- Sits between a suction fan and the 2 mm steel wall that it hangs on, inside a floor sweeping robot. It must seal the air path and keep the fan's hum out of the wall.
- Datum: the centre of the air port, 32 mm across in both wall and fan.
- Fan: aluminium, 68 mm across, edge rounded to 2 mm, 285 g, turning at 20,000 rpm. Three M3 screws from the wall enter it at 26 mm radius, 120° apart, the first straight up.
- Room: 34 mm from the centre, where the wall's bend begins at one side; above, the wall ends at 35 mm.
- Air: dusty before the filter, clean here; room temperature to warm.
- Quantity: 1,500 a year.

Steel against aluminium would leak and pass on the 333 Hz of the rotor, so a flat ring of soft closed-cell EPDM sponge goes between them. A flat part of this kind comes straight off a steel-rule die, with no mould.

The ring is 3 mm thick and squeezed to 2 mm. The sponge then presses back with about 20 kPa on its 2,580 mm², or 52 N, which seals the joint and asks 17 N of each screw. So broad and thin a ring of solid rubber, 2 mm thick, could hardly bulge: a squeeze of 0.3 mm, 15%, would take about 6 MPa, or 15 kN, and three M3 screws give some 3 kN. Sideways, as the rotor shakes, its shear modulus of 1 MPa would give 1,290 N/mm, and 285 g on that swings at about 340 Hz, right on the rotor's 333 Hz. Its bore equals the 32 mm port, so no lip stands in the air. Outside it measures 66 mm and stays 1 mm inside the fan's edge.

Three holes of 4 mm give the M3 screws half a millimetre all round, so that their shanks need not touch the rubber. Heads that bear hard on the steel would pass the hum round the sponge, so each has a rubber washer of 3 x 6 x 1 mm under it. Head and washer stand 2.7 mm off the wall, where the dust bin leaves 3.5 mm. The fan weighs under 3 N, and the broad ring keeps it square to the wall.

The wall's designer is asked to open its three screw holes from 3.4 to 4 mm, so that the shanks clear the steel too. A 32 mm plug, slotted for the bars in the wall's port, centres the fan until the screws are in. They are M3 x 10 and reach about 5 mm into the fan. Each is run in evenly, two and a half turns past the first touch: 1 mm for the sponge and about a quarter for the washer. A lock patch holds it there, as so light a squeeze would not.

Sideways the sponge, with a shear modulus of up to 0.1 MPa, gives 129 N/mm and the three washers some 40. On these 170 N/mm the fan swings at about 120 Hz, well under the rotor's 333 Hz, and about a sixth of the hum passes. This sum counts the sideways swing alone, not the fan's rocking.

The part in FreeCAD (millimetres):

```python
"""Fan mount. Its face toward the wall lies on z = 0, with the port's centre at the origin; y points up in the robot."""

import math
import FreeCAD as App
import Part
from FreeCAD import Vector

PORT_D = 32
FAN_D = 68
FAN_SCREW_R = 26


def sin(degrees):
    return math.sin(math.radians(degrees))


def cos(degrees):
    return math.cos(math.radians(degrees))


def ring(radius, count, start=0):
    return [(radius * cos(start + 360 * k / count), radius * sin(start + 360 * k / count)) for k in range(count)]


def washer(bore, outside, t):
    return Part.makeCylinder(outside / 2, t).cut(Part.makeCylinder(bore / 2, t))


FAN_MOUNT_T = 3  # soft EPDM sponge, drawn free; the screws squeeze it to 2

mount = washer(PORT_D, FAN_D - 2, FAN_MOUNT_T)
for x, y in ring(FAN_SCREW_R, 3, 90):
    mount = mount.cut(Part.makeCylinder(2, FAN_MOUNT_T * 2, Vector(x, y, -FAN_MOUNT_T / 2)))

result = mount
Part.show(result)
```
